This piece carries everything on an 81 g indoor quadcopter and guards its propellers. 20,000 a year. Datum: floor, midway between the motors; z up, nose toward -y.

- Motors: axes at (±30.05, ±30.05), feet at z 14, three M1.4 screws from below on a 6.6 mm circle, one outermost. A 3 mm clip turns just under each foot.
- Propellers: 50.8 mm across, tips near z 26.
- Board stack: four 1.6 mm thread-forming screws, 18.03 mm out on the x and y axes. Rubber feet rest at z 26, centred by their 2.9 mm recesses, 0.7 mm deep.
- Canopy: rests at z 28. Screws of 1.4 mm at (±23.3, 0) from above and (0, ±25) from below.
- Pack: 60 x 16 x 14 mm, slides in from the tail with its top at z 18.2, pushed up by a foam pad 6 mm wide, 15 mm long and 4.5 mm high. No tools.
- Light strip, an extra that the craft does not include: stands across the tail at y 51.4. Its ends drop from above into grooves 1.5 mm wide at the top and 1 mm at the foot, with 23.4 mm from end to end.

Each motor lifts 0.6 N. The craft falls 2 m onto hard floors.

Falls decide the material: PP bends and springs back, and it is light. One injection moulding replaces guards, arms and a pack holder.

Rings 1.05 mm thick and 6 mm high leave about 1.3 mm round the blade tips. Each motor pad is 1.5 mm thick, with a 4.2 mm hole for the clip, and hangs on three pairs of 1.6 mm struts. They widen where they join the ring, so a knock does not meet a sharp corner. Curved webs tie the rings together.

Posts with 2.9 mm spigots centre the rubber feet. Two straps guide the pack with 0.4 mm of play a side, and trays under the rings take the foam's push. A stop at the nose and two 2.2 mm teeth at the tail hold it lengthways, and pressing the tail down frees it. The foam's pocket is 5.2 mm wide, so it pinches the pad.

Rings, webs and posts are drafted and the straps lean, so the mould opens straight, without slides.

The part in build123d (millimetres):

```python
"""Frame."""

import math
from functools import cache
from build123d import *

DIAGONAL = 85
ARM = DIAGONAL / 2 / math.sqrt(2)
STACK_PITCH = 25.5  # whoop board pattern, M2, set as a diamond
STACK_R = STACK_PITCH / math.sqrt(2)
EAR_R = 23.3
KEEL_Y = 25  # the canopy's nose and tail screws, driven from below
QUARTERS = (0, 90, 180, 270)
ROTORS = {"front left": ((1, -1), 1, 45), "front right": ((-1, -1), -1, 130), "rear right": ((-1, 1), 1, 47), "rear left": ((1, 1), -1, 130)}
RING_TOP, RING_LOW = 27, 21
RING_OUT, RING_WALL, RING_LEAN = 27.8, 1.05, 0.35
PAD_R, PAD_LOW, PAD_TOP, PAD_HOLE = 7.3, 12.5, 14, 4.2
STRUT_W, STRUT_H, STRUT_PITCH, STRUT_TURNS = 1.6, 1.9, 5.8, (0, 118.5, -118.5)
FLARE_L, FLARE_W, FLARE_H = 2.8, 0.8, 0.9  # where a strut blends into its ring
WEB_AT, WEB_R, WEB_WALL, FRONT_WEB_WALL, WEB_HOLE = 41.5, 11.4, 1.2, 2.2, 1.0
RIB, RIB_TOP, LEAN, WELL_END = 1.1, 23.8, 0.25, 22.2
POST_D, POST_TOP, POST_PILOT, SPIGOT_D, SPIGOT_H = 4, 26, 1.3, 2.9, 0.7
EAR_POST_D, EAR_PILOT, SKIRT_Z = 3.4, 1.1, 28
KEEL_POCKET, KEEL_ROOF, KEEL_HOLE = (4.2, 3.2), 1.6, 1.6
LUG_X, LUG_Y, LUG_LOW, LUG_SLOT, LUG_DEEP = (9.2, 15), (49.7, 53.1), 20, 1.5, 2.6
PACK, PACK_PLAY = (16, 60, 14), 0.4  # 2S 450 mAh stick pack, good to 0.5 in width and thickness
STRAP, STRAP_Y, SLOT_DRAFT, SHUT_OFF = 1.2, (5.4, 9.4), 0.25, 1.1
FOAM_W = 6
FOAM_H = 4.5
FOAM_Y = (-8.4, 6.6)
FOAM_SQUEEZE = 1.5
FOAM_GRIP = 0.1
FOAM_PINCH = 0.4  # the pocket pinches each flank of the pad, so that it stays in without a pack
KERB_T, KERB_H = 1, 1.3
PACK_Z = STRAP + FOAM_H - FOAM_SQUEEZE
PACK_TOP = PACK_Z + PACK[2]
TRAY_Y, TRAY_TOP = STACK_R - RIB / 2, PACK_TOP + RIB
RAMP_W, RAMP_END = 8, 10.9
STOP_Y, STOP_T, STOP_LOW = KEEL_Y + KEEL_POCKET[1] / 2, 1.8, 14
PACK_Y = PACK[1] / 2 + PACK_PLAY - STOP_Y
CATCH_Y, CATCH_H, CATCH_LAND, CATCH_L = PACK_Y + PACK[1] / 2 + PACK_PLAY, 2.2, 0.9, 4  # the pack's tail is pressed down to free it
MOTOR_PCD = 6.6
MOTOR_SCREW = 1.4


def turned(outline, angle=360):
    """A body of revolution about z from its (radius, height) outline."""
    with BuildPart() as body:
        with BuildSketch(Plane.XZ):
            Polygon(*outline, align=None)
        revolve(axis=Axis.Z, revolution_arc=angle)
    return body.part


def tapered(*levels):
    """A drafted block through levels (z, x0, x1, y0, y1)."""
    return Solid.make_loft([Wire.make_polygon([(x0, y0, z), (x1, y0, z), (x1, y1, z), (x0, y1, z)]) for z, x0, x1, y0, y1 in levels], ruled=True)


def peg(at, low, high, d_low, d_high):
    """An upright drafted cylinder."""
    return Pos(*at) * turned([(0, low), (d_low / 2, low), (d_high / 2, high), (0, high)])


def both(body):
    """A body and its twin on the other side of the craft."""
    return [body, body.mirror(Plane.YZ)]


def motor_place(corner):
    """A motor's axis on the floor, with x toward the middle of the craft."""
    return Pos(corner[0] * ARM, corner[1] * ARM) * Rot(0, 0, math.degrees(math.atan2(-corner[1], -corner[0])))


MOTOR_PLACES = [motor_place(corner) for corner, _, _ in ROTORS.values()]
RING_IN = RING_OUT - RING_WALL
RING_FOOT = RING_IN - RING_LEAN


@cache
def spider():
    """A motor pad on three pairs of struts that rise to the ring."""
    knee, reach = PAD_R + 1.4, RING_FOOT + 0.3
    blend, half = RING_FOOT - FLARE_L, STRUT_W / 2
    with BuildPart() as strut:
        with BuildSketch(Plane.XZ):
            Polygon((knee, PAD_LOW), (RING_FOOT - 1, RING_LOW - 0.3), (reach, RING_LOW + 0.2), (reach, RING_LOW + STRUT_H + FLARE_H), (RING_FOOT - 1.6, RING_LOW + STRUT_H - 0.6), (knee - 1.2, PAD_TOP), (knee - 1.2, PAD_LOW), align=None)
        extrude(amount=half + FLARE_W, both=True)
        with BuildSketch(Plane.XY.offset(PAD_LOW)):
            with BuildLine():
                Polyline((0, 0), (0, half), (blend, half))
                TangentArc((blend, half), (reach, half + FLARE_W), tangent=(1, 0))
                Line((reach, half + FLARE_W), (reach, 0))
                mirror(about=Plane.XZ)
            make_face()
        extrude(amount=RING_TOP - PAD_LOW, mode=Mode.INTERSECT)
    with BuildPart() as arms:
        with BuildSketch(Plane.XY.offset(PAD_LOW)) as plan:
            Circle(PAD_R)
            with Locations([Rot(0, 0, turn) * Pos(knee / 2, 0) for turn in STRUT_TURNS]):
                with GridLocations(0, STRUT_PITCH, 1, 2):
                    Rectangle(knee, STRUT_W)
            fillet([v for v in plan.vertices() if abs(math.hypot(v.X, v.Y) - PAD_R) < 0.01], 0.9)
            Circle(PAD_HOLE / 2, mode=Mode.SUBTRACT)
            with PolarLocations(MOTOR_PCD / 2, 3, start_angle=60):
                Circle(MOTOR_SCREW / 2 + 0.1, mode=Mode.SUBTRACT)
        extrude(amount=PAD_TOP - PAD_LOW)
        with Locations([Rot(0, 0, turn) for turn in STRUT_TURNS]):
            with GridLocations(0, STRUT_PITCH, 1, 2):
                add(strut.part)
    return arms.part


def between_rings(body, low, r_low, top, r_top):
    """What is left of a body outside four cones about the motors' axes."""
    with BuildPart() as rest:
        add(body)
        add([place * peg((0, 0), low, top, 2 * r_low, 2 * r_top) for place in MOTOR_PLACES], mode=Mode.SUBTRACT)
    return rest.part


def hollow(*levels):
    """An opening between the rings' walls, drafted from above."""
    return between_rings(tapered(*levels), STOP_LOW, RING_OUT + LEAN, RING_TOP, RING_OUT + 0.05)


def tray_end(z):
    """The rear tray's end leans, so that the mould's halves shut off on it."""
    return CATCH_Y + CATCH_L + SHUT_OFF * (z - PACK_TOP) / RING_LOW


@cache
def wells():
    """The four-pointed opening under the flight board, which goes down to the trays at nose and tail, and the gap between the rear rings, which parts the catch into two teeth."""
    low, step = WELL_END - LEAN, LEAN * (RING_LOW - TRAY_TOP) / (RING_TOP - RING_LOW)
    tray = hollow((TRAY_TOP, -6, 6, STACK_R, low - step), (RING_LOW, -6, 6, STACK_R, low))
    gap = hollow((PACK_TOP - CATCH_H, -5, 5, STOP_Y + RIB + LEAN, tray_end(PACK_TOP - CATCH_H)), (RING_TOP, -5, 5, STOP_Y + RIB, tray_end(RING_TOP)))
    return [hollow((RING_LOW, *(-low, low) * 2), (RING_TOP, *(-WELL_END, WELL_END) * 2)), tray, tray.mirror(Plane.XZ), gap]


def pack_slots(wall=0.0):
    """The rooms in the two battery straps, or with a wall their outsides."""
    half, low = PACK[0] / 2 + PACK_PLAY + wall, 0 if wall else STRAP
    grow = SHUT_OFF * low / RING_LOW
    loop = tapered((low, -half, half, STRAP_Y[0] - grow, STRAP_Y[1] + grow), (RING_LOW, -half - SLOT_DRAFT, half + SLOT_DRAFT, STRAP_Y[0] - SHUT_OFF, STRAP_Y[1] + SHUT_OFF))
    return [loop, loop.mirror(Plane.XZ)]


def foam_pocket():
    return tapered(*[(z, FOAM_PINCH - FOAM_W / 2, FOAM_W / 2 - FOAM_PINCH, FOAM_Y[0] + FOAM_GRIP, FOAM_Y[1] - FOAM_GRIP) for z in (STRAP, STRAP + KERB_H)])


def keel_pockets():
    """Rooms for the heads of the nose and tail screws, open to the driver from below."""
    x, y = (size / 2 for size in KEEL_POCKET)
    pocket = tapered((PACK_TOP, -x, x, KEEL_Y - y, KEEL_Y + y), (SKIRT_Z - KEEL_ROOF, 0.1 - x, x - 0.1, KEEL_Y - y + 0.08, KEEL_Y + y - 0.08))
    return [pocket, pocket.mirror(Plane.XZ)]


def lug_slots():
    """Grooves for the ends of a light strip."""
    y, x = sum(LUG_Y) / 2, LUG_X[0]
    return both(tapered((LUG_LOW + 1, x, x + LUG_DEEP - 0.1, y - LUG_SLOT / 2 + 0.25, y + LUG_SLOT / 2 - 0.25), (RING_TOP, x - 0.6, x + LUG_DEEP, y - LUG_SLOT / 2, y + LUG_SLOT / 2)))


def web(turn):
    """A curved web between two rings; the front one is thicker."""
    wall, shift = (FRONT_WEB_WALL, 1.6) if turn == 180 else (WEB_WALL, 0)
    r = WEB_R + shift
    return Rot(0, 0, turn) * Pos(0, WEB_AT + r) * Rot(0, 0, 218) * turned([(r - wall + 0.25, RING_LOW), (r - 0.1, RING_LOW), (r, RING_TOP), (r - wall, RING_TOP)], 104)


@cache
def stack_post(low):
    """A post on its ribs in one point of the well, with a spigot that centres the damper."""
    r, top = POST_D / 2, POST_TOP + SPIGOT_H
    with BuildPart() as post:
        add(tapered((low, TRAY_Y, TRAY_Y + RIB, -5.4, 5.4), (RIB_TOP, TRAY_Y + 0.05, TRAY_Y + RIB - 0.05, -5.4, 5.4)))
        add(tapered((low, STACK_R, WELL_END + 0.3, -RIB / 2, RIB / 2), (RIB_TOP, STACK_R, WELL_END + 0.3, -RIB / 2 + 0.05, RIB / 2 - 0.05)))
        add(Pos(STACK_R, 0) * turned([(0, low), (r + 0.05, low), (r - 0.05, POST_TOP), (SPIGOT_D / 2, POST_TOP), (SPIGOT_D / 2, top - 0.3), (SPIGOT_D / 2 - 0.15, top), (0, top)]))
    return post.part


@cache
def ear_post():
    with BuildPart() as post:
        add(Solid.make_loft([Wire.make_circle(EAR_POST_D / 2, Plane((x, 0, z))) for x, z in ((EAR_R - LEAN, RING_LOW), (EAR_R, RING_TOP))]))
        add(peg((EAR_R, 0), RING_TOP, SKIRT_Z, EAR_POST_D - 0.1, EAR_POST_D - 0.2))
    return post.part


@cache
def trays():
    """The flat seats for the pack's back, under the rings at nose and tail; the front one ends in the stop, the rear one in the catch."""
    nose = STOP_Y + STOP_T
    with BuildPart() as seats:
        add(tapered((PACK_TOP, -8, 8, 0.1 - nose, -TRAY_Y), (RING_LOW, -8, 8, 0.07 - nose, -TRAY_Y)))
        add(tapered((RING_LOW, -5, 5, 0.07 - nose, -WELL_END), (RING_TOP, -5, 5, -nose, -WELL_END)))
        add(tapered((STOP_LOW, -8, 8, 0.25 - nose, -STOP_Y - 0.15), (PACK_TOP, -8, 8, 0.1 - nose, -STOP_Y)))
        add(tapered(*[(z, -8, 8, TRAY_Y, tray_end(z)) for z in (PACK_TOP, RING_LOW)]))
        add(tapered(*[(z, -5, 5, WELL_END, tray_end(z)) for z in (RING_LOW, RING_TOP)]))
        add(tapered((PACK_TOP - CATCH_H, -8, 8, CATCH_Y + 0.03, CATCH_Y + CATCH_LAND), (PACK_TOP, -8, 8, CATCH_Y, tray_end(PACK_TOP))))
    return between_rings(seats.part, STOP_LOW, RING_FOOT + 0.25, RING_TOP, RING_FOOT)


@cache
def cradle():
    """The battery straps on their two beams, the link that holds the foam pad, and the ramps that lead the pack's nose under the trays."""
    x, half, top = PACK[0] / 2 + PACK_PLAY + SLOT_DRAFT, FOAM_W / 2 + KERB_T, STRAP + KERB_H
    edge = lambda z: STRAP_Y[1] + SHUT_OFF * z / RING_LOW
    with BuildPart() as holder:
        add(pack_slots(RIB))
        add(pack_slots(), mode=Mode.SUBTRACT)
        add(both(tapered((RING_LOW, x, x + RIB, -12.6, 12.6), (RIB_TOP, x + 0.05, x + RIB - 0.05, -12.5, 12.5))))
        # Link and ramps
        with BuildSketch(Plane.YZ):
            Polygon((-edge(0), 0), (edge(0), 0), (edge(STRAP), STRAP), (FOAM_Y[1] + 0.6, top), (-edge(top), top), align=None)
        extrude(amount=half, both=True)
        add(foam_pocket(), mode=Mode.SUBTRACT)
        with BuildSketch(Plane.YZ):
            Polygon((TRAY_Y, PACK_TOP), (TRAY_Y, TRAY_TOP), (RAMP_END, RING_LOW + RIB), (RAMP_END, RING_LOW), align=None)
            mirror(about=Plane.YZ)
        extrude(amount=RAMP_W / 2, both=True)
    return holder.part


@cache
def make_frame():
    end = WELL_END + RIB
    with BuildPart() as frame:
        # The walls of the well, the webs and the light strip lugs
        add(tapered((RING_LOW, *(-end + LEAN, end - LEAN) * 2), (RING_TOP, *(-end, end) * 2)))
        add([web(turn) for turn in QUARTERS] + both(tapered((LUG_LOW, LUG_X[0] + 0.1, LUG_X[1] - 2, LUG_Y[0] + 0.1, LUG_Y[1] - 0.1), (RING_TOP, *LUG_X, *LUG_Y))))
        # Guard rings and the pack's trays
        add([place * peg((0, 0), RING_LOW, RING_TOP, 2 * (RING_OUT - RING_LEAN), 2 * RING_OUT) for place in MOTOR_PLACES])
        bore = turned([(0, LUG_LOW), (RING_FOOT + 0.6, LUG_LOW), (RING_FOOT + 0.5, RING_LOW), (RING_FOOT, RING_LOW), (RING_IN, RING_TOP), (0, RING_TOP)])
        add([place * bore for place in MOTOR_PLACES], mode=Mode.SUBTRACT)
        add(trays())
        add([place * peg((0, 0), RING_LOW, RING_TOP, 2 * RING_FOOT, 2 * RING_IN) for place in MOTOR_PLACES], mode=Mode.SUBTRACT)
        add([*wells(), *lug_slots(), *keel_pockets()], mode=Mode.SUBTRACT)
        # Motor pads, posts and battery holder
        add([place * spider() for place in MOTOR_PLACES] + [Rot(0, 0, turn) * stack_post(TRAY_TOP if turn % 180 else RING_LOW) for turn in QUARTERS])
        add([*both(ear_post()), *(peg((0, y), RING_TOP, SKIRT_Z, POST_D, POST_D - 0.1) for y in (KEEL_Y, -KEEL_Y))])
        add(cradle())
        add(frame_holes(), mode=Mode.SUBTRACT)
    return frame.part


def frame_holes():
    """Pilot holes for the thread-forming screws, clearance holes at nose and tail, and the hole in the front web."""
    holes = [peg((0, -WEB_AT - FRONT_WEB_WALL / 2), RING_LOW, RING_TOP, WEB_HOLE, WEB_HOLE + 0.12)]
    holes += [Rot(0, 0, turn) * peg((STACK_R, 0), RING_LOW + 0.9, POST_TOP + SPIGOT_H, POST_PILOT - 0.05, POST_PILOT + 0.05) for turn in QUARTERS]
    holes += both(peg((EAR_R, 0), RING_LOW + 2, SKIRT_Z, EAR_PILOT - 0.05, EAR_PILOT + 0.05))
    return holes + [peg((0, y), SKIRT_Z - KEEL_ROOF, SKIRT_Z, KEEL_HOLE, KEEL_HOLE + 0.05) for y in (KEEL_Y, -KEEL_Y)]


result = make_frame()
```
